A fingertip switches this palm quadcopter on through its side wall, and the piece between finger and switch is yours. Measured outward from the body's centre along the button's axis, the wall's outer face is at 35.3 mm and has a 5.4 mm round hole, split across the middle by the joint of two shells; its inner face is at 34.1 mm and leans in to 33.96 mm at 4 mm above and below the axis. Rigid stops in both shells face outward at 32.05 mm, from 3.45 mm off the axis, in slots that end at 4.2 mm; nearer the axis a lead-in slopes away inward, to the stops' tips at 2.95 mm. The switch's plunger rests at 31.5 mm, closes after 0.25 mm at 3.5 N and bottoms at 0.6 mm, which a hard push must never reach. Yearly need: 20,000.

Because the hole is split between two shells, the button can be trapped as they close and needs no clip. It is a small round ABS moulding, so it can go in at any angle.

The cap is 5 mm across, 0.2 mm a side smaller than its hole, and stands 0.325 mm proud so that a finger finds it, even when the loose button has slipped 0.275 mm in and rests on the plunger. Behind it an 8 mm flange, 1.2 mm thick, keeps it from falling out. The flange's face is at 33.95 mm, just inside the leaning wall, so it hardly rattles outward.

A stem about 2.3 mm across ends 0.275 mm short of the plunger, so the switch isn't preloaded. It closes after 0.275 + 0.25 = 0.525 mm of travel. At 0.70 mm the flange meets the stops, with the plunger 0.425 mm in and 0.175 mm short of its end. So 0.175 mm is left on either side of the stop for the scatter of switch, board and shells: at some 0.1 mm each, the three add up in squares to 0.17 mm, which this just covers. A stem that ended only 0.15 mm short of the plunger would leave 0.30 mm between closing and stop, but 0.05 mm between stop and the switch's end, and in some units a hard push would bottom the switch.

CAD program (build123d, mm):

```python
"""Power button. The flange's outer face is on z = 0, 33.95 mm from the body's centre; cap upward, stem toward the switch."""

from build123d import *

FLANK = 35.3  # half the body's width at the seam
BUTTON_D = 5
BUTTON_PROUD = 0.325  # more than BUTTON_IDLE, so at nominal sizes the loose cap stays 0.05 proud of the wall's face
FLANGE_D, FLANGE_T, FLANGE_FACE = 8, 1.2, 33.95  # the button's flange
BUTTON_IDLE = 0.275  # puts the stop midway between the switch's closing and its end
PLUNGER_END = 31.5


def turned(*points):
    """The outline (r, z) revolved about Z."""
    with BuildPart() as part:
        with BuildSketch(Plane.XZ):
            Polygon(*points, align=None)
        revolve(axis=Axis.Z)
    return part.part


cap, stem, r = FLANK + BUTTON_PROUD - FLANGE_FACE, PLUNGER_END + BUTTON_IDLE - FLANGE_FACE, BUTTON_D / 2

result = turned((0, stem), (1.15, stem), (1.2, -FLANGE_T), (FLANGE_D / 2 - 0.02, -FLANGE_T), (FLANGE_D / 2, 0), (r, 0), (r - 0.03, cap - 0.3), (r - 0.33, cap), (0, cap))
```
